- Closes the back of the right outer wing's torsion box, just ahead of the aileron.
- y is measured from the aircraft's middle along the wing, x aft from the aileron's hinge line, z up from the wing's reference plane.
- It lies between end ribs whose faces are at y 2,662.4 and 5,495.2.
- The skins above and below are glued to it. At x -47 they are 52 mm apart inboard and 26 mm outboard, and they converge aft.
- The lower skin has a servo hatch from y 3,240 to 3,420. Its opening reaches back to x -42, so the skin meets the part only behind that. Its cover is only stuck on with a sealant that peels, and carries no torsion.
- The main spar stands at x -310.
- Rib ends and a splice plate are glued to its front at x -47.6. The aileron's nose needs the space behind x -25.
- Three ribs reach through to the aileron at y 3,300, 4,030 and 4,760, each 4.8 mm thick and 22.2 mm high, centred on z +7.5.
- Torsion in the box: up to 500 N m.
- Six a year.

The box encloses about 33,700 mm² inboard, so 500 N m gives a shear flow of 500,000 / (2 x 33,700) = 7.4 N/mm. A 1.21 mm web sees 6 MPa. The real need is glue area toward the skins, and a flat web has none.

So the part is a channel, open to the rear, with flanges that reach back to x = -33. They are nearly 15 mm wide, of which 12 mm lie flat behind the fold, so they load the glue with 7.4 / 12 = 0.6 MPa. They stay clear of the aileron. Along the servo hatch only 9 mm of the lower flange meet the skin. The hatch also opens the box there. Even if the main spar and this part took the full torsion alone, as two upright webs 263 mm apart, each would carry 500,000 / 263 = 1,900 N. Over 45 mm of height that is 42 N/mm, so the glue would see 42 / 9 = 4.7 MPa on average; a structural epoxy holds about 20 MPa on well-prepared aluminium. Beside the rib's opening the web would see 1,900 / (22 x 1.21) = 71 MPa, and 5052-H32 yields in shear at about 110 MPa. Each flange has the mean slope of its skin, and the web tapers from about 52 to 25 mm.

Fold radius equals sheet thickness. 5052-H32 takes that; 6061-T6 tends to crack.

The ribs pass through three openings, 5.2 x 22.6 mm. Both flanges also have a 4 mm slot at y = 3,665 and 4,395. Everything is laser-cut flat, then folded, so six a year need no tool.

CAD program (build123d, mm):

```python
"""Right outer rear spar."""

import math
from collections import namedtuple
from build123d import *

BOND = 0.12  # glue line under a skin
SLIP = 0.2  # play on each side of a rib in its opening
MEDIUM = 4.76
THICK = 6.35
Panel = namedtuple("Panel", "span lead trail thick camber edge")  # edge: where the fixed skin ends
Spar = namedtuple("Spar", "x z thick span half")
Surface = namedtuple("Surface", "panel hinges nose rise tube servo servo_ribs ribs forks")  # forks: the ribs that steady its tube between the hinges
Servo = namedtuple("Servo", "length height thick nose arm shaft lever pin screw", defaults=(12, THICK, 6, 4))  # lever: the arm's thickness
WING_SKIN = 0.61
RIB = MEDIUM
INNER_WING = Panel((311, 2600), (-649, -540), (316, 197), (108, 82), 10, -18)
OUTER_WING = Panel((2600, 5500), (-540, -425), (197, 85), (82, 50), 10, -13)
TAILPLANE = Panel((268, 1800), (-579, -72), (128, 128), (70, 36), 0, -14)
FIN = Panel((-70, 845), (-563, -300), (229, 156), (80, 48), 0, -16)
BIG_SERVO = Servo(140, 80, 40, 20, 70)  # 45 N m; an aileron asks 37 N m at 20 degrees and 70 m/s
FLAP_SERVO = Servo(150, 90, 50, 20, 70)  # 120 N m and a brake; a flap asks 111 N m at 30 degrees and 55 m/s


def end_ribs(panel):
    return panel.span[0] + RIB / 2, panel.span[1] - RIB / 2


WING_RIBS = [end_ribs(INNER_WING)[0], 850, 1420, 1980, 2540, 2660, 3300, 4030, 4760, end_ribs(OUTER_WING)[1]]
FLAP = Surface(INNER_WING, (WING_RIBS[0], WING_RIBS[4]), (34, 22.5), 7.5, 38.1, FLAP_SERVO, WING_RIBS[1:2], [1700], WING_RIBS[2:3])
AILERON = Surface(OUTER_WING, (WING_RIBS[5], WING_RIBS[9]), (21.5, 9.5), 7.5, 12.7, BIG_SERVO, WING_RIBS[6:7], [4400], WING_RIBS[6:9])
SLEEVE_WALL = 1.1
REAR_LUG = Spar(-50, 8, MEDIUM, (205, WING_RIBS[1] - RIB / 2 - 0.1), (30, 22))
CHANNEL_SHEET = 1.21
CHANNEL_END = -33
FLANGE_RELIEF = (4, 30)
BOX_ENDS = {INNER_WING: REAR_LUG.x + MEDIUM / 2, OUTER_WING: REAR_LUG.x + MEDIUM / 2, TAILPLANE: -26, FIN: -36}
FAR = 1000


def blend(pair, span, place):
    return pair[0] + (pair[1] - pair[0]) * (place - span[0]) / (span[1] - span[0])


def block(x=(-FAR, FAR), y=(-FAR, FAR), z=(-FAR, FAR)):
    return Solid.make_box(abs(x[1] - x[0]), abs(y[1] - y[0]), abs(z[1] - z[0]), Plane((min(x), min(y), min(z))))


def folded(points, thickness, radius):
    """Section of bent sheet whose middle runs through the points."""
    with BuildSketch() as section:
        with BuildLine():
            middle = FilletPolyline(*points, radius=radius + thickness / 2)
        sides = [[e for e in Wire(middle.edges()).offset_2d(thickness / 2, side=side, closed=False).edges()] for side in (Side.LEFT, Side.RIGHT)]
        ends = [sorted((Wire(s) @ 0, Wire(s) @ 1), key=lambda p: (p - Vector(points[0])).length) for s in sides]
        add(Face(Wire(sides[0] + sides[1] + [Edge.make_line(a, b) for a, b in zip(*ends)])))
    return section.sketch


def half_thickness(s):
    """Of a NACA four-digit section of unit thickness, at the share s of its chord."""
    return 1.4845 * math.sqrt(s) - 0.63 * s - 1.758 * s ** 2 + 1.4215 * s ** 3 - 0.5075 * s ** 4


def aerofoil_point(panel, y, u):
    """u runs from 1 (upper trailing edge) through 0 (the nose) to -1."""
    lead, trail, thick = (blend(pair, panel.span, y) for pair in (panel.lead, panel.trail, panel.thick))
    s = u * u
    return Vector(lead + s * (trail - lead), y, 4 * panel.camber * s * (1 - s) + math.copysign(thick * half_thickness(s), u))


def aerofoil_height(panel, x, y, side):
    lead, trail = (blend(pair, panel.span, y) for pair in (panel.lead, panel.trail))
    return aerofoil_point(panel, y, side * math.sqrt(min(max((x - lead) / (trail - lead), 0), 1))).Z


def surface_sizes(surface, y):
    """The nose radius and the chord behind the hinge."""
    return blend(surface.nose, surface.hinges, y), blend(surface.panel.trail, surface.panel.span, y)


def skin_room(panel, xs, y, below):
    """The lowest and the highest z of something that spans the xs, and keeps so far below both skins."""
    return [side * (min(side * aerofoil_height(panel, x, y, side) for x in xs) - WING_SKIN - below) for side in (-1, 1)]


def fork_half(surface, y):
    """Half the height of a fork over its prongs."""
    return min(surface_sizes(surface, y)[0] - 1.5, surface.tube / 2 + SLEEVE_WALL + (5.15 if surface is FLAP else 3.65))


SPAR_GLUE = 0.1


def box_span(surface):
    return surface.hinges[0] + RIB / 2 + SPAR_GLUE, surface.hinges[1] - RIB / 2 - SPAR_GLUE


def fork_windows(surface):
    """(y, z, width, height) of the openings through which the forks reach their surface."""
    return [(y, surface.rise, RIB + 2 * SLIP, 2 * (fork_half(surface, y) + SLIP)) for y in surface.forks]


def channel_lines(surface):
    """At each end of a rear spar, the middle line of its section: lower flange, web, upper flange. Each flange has its skin's mean slope."""
    span, xs = box_span(surface), (BOX_ENDS[surface.panel] + CHANNEL_SHEET / 2, CHANNEL_END)
    stations, corners_at = [blend(span, (0, 8), k) for k in range(9)], {}
    for k, side in enumerate((-1, 1)):
        rows = [[skin_room(surface.panel, [x], y, BOND + CHANNEL_SHEET / 2)[k] for x in xs] for y in stations]
        drop = rows[4][1] - rows[4][0]
        room = [min(side * web, side * (edge - drop)) for web, edge in rows]
        sag = max(blend((room[0], room[-1]), span, y) - z for y, z in zip(stations, room))
        corners_at[side] = [[(xs[0], side * (z - sag)), (xs[1], side * (z - sag) + drop)] for z in (room[0], room[-1])]
    return [lower[::-1] + upper for lower, upper in zip(corners_at[-1], corners_at[1])]


def channel_windows(surface):
    """The forks' openings, and a relief slot through both flanges in each of the two middle bays."""
    ribs, (root, tip) = WING_RIBS[WING_RIBS.index(surface.hinges[0]):], channel_lines(surface)
    corner = lambda k, y: blend((root[k][1], tip[k][1]), box_span(surface), y)
    return fork_windows(surface) + [(y, round(corner(k, y) + side * (FLANGE_RELIEF[1] / 2 - 3), 1), *FLANGE_RELIEF)
                                    for y in (sum(ribs[1:3]) / 2, sum(ribs[2:4]) / 2) for k, side in ((1, -1), (2, 1))]


surface = AILERON

with BuildPart() as channel:
    loft([Plane.XZ.offset(-y) * folded(line, CHANNEL_SHEET, CHANNEL_SHEET) for y, line in zip(box_span(surface), channel_lines(surface))], ruled=True)
    add([block(y=(y - width / 2, y + width / 2), z=(z - height / 2, z + height / 2)) for y, z, width, height in channel_windows(surface)], mode=Mode.SUBTRACT)

result = channel.part
```
